A small tracked machine runs on rubber belts. Between its two end wheels, 756 mm apart, the belt's top run sags and would beat on the track beam below. This part carries that run.

Heights are from the beam's flat top, lengths from the beam's rear end.

- The belt's inner face runs 28 mm up when tight. Its middle has windows, 44 × 22 mm, with 28 mm iron bars between.
- Two rows of guide lugs hang from it to 10 mm above the beam, with a gap of 30 mm between the rows, centred on the beam.
- The beam's top is free from 0 to 466 mm, where the front wheel's slot begins.
- The belt slides along the part both ways, in grit and water. The top run weighs about 8 kg.
- The part is fixed to the steel beam for the machine's life.
- 200 are needed a year.

Outside its lugs the belt is plain rubber, 42 mm wide on each side. Steel would rub on that rubber, and it would take two strips. In the 30 mm gap between the lugs, one strip meets the iron bars. A plate on edge fits there: 20 mm thick, which leaves 5 mm on each side for the belt to wander.

It stands 27 mm high, 1 mm under the tight belt. To sag less than that 1 mm, the belt needs a pull of 78 N × 756 mm / (8 × 1 mm) = 7.4 kN. With less it settles on the part, before the lugs reach the beam.

A bar that met a square end would catch, and the belt runs both ways. So both ends slope, rising 19 mm over 50 mm, and run into the top through a radius of 80 mm. At 410 mm long it stays clear of the wheel's slot.

The shape is flat, so it is laser cut from S355 plate and welded along the beam. Rollers would need bearings and seals in the dirt to carry 8 kg.

The model, in FreeCAD:

```python
"""Track skid. x runs forward along the beam, whose rear end is at x = -215; y runs up, with the beam's top at y = 290; z runs across."""

import FreeCAD as App
import Part
from FreeCAD import Vector

WHEEL_Z = 210
TRACK_R_IN = 108
BEAM_Z = (140, 290)
SKID_X, SKID_RAMP, SKID_END, SKID_T = (-200, 210), 50, 8, 20  # it carries the top run on its cores, between the lugs

(back, front), foot, top = SKID_X, BEAM_Z[1], WHEEL_Z + TRACK_R_IN - 1

points = [
    Vector(back, foot, 0),
    Vector(front, foot, 0),
    Vector(front, foot + SKID_END, 0),
    Vector(front - SKID_RAMP, top, 0),
    Vector(back + SKID_RAMP, top, 0),
    Vector(back, foot + SKID_END, 0),
]
skid = Part.Face(Part.makePolygon(points + points[:1])).extrude(Vector(0, 0, SKID_T))

# the edges across the skid where the ramps meet the top
ramp_edges = [
    e for e in skid.Edges
    if abs(e.CenterOfMass.y - top) < 0.01 and abs(e.CenterOfMass.z - SKID_T / 2) < 0.01
]
result = skid.makeFillet(80, ramp_edges)

Part.show(result)
```
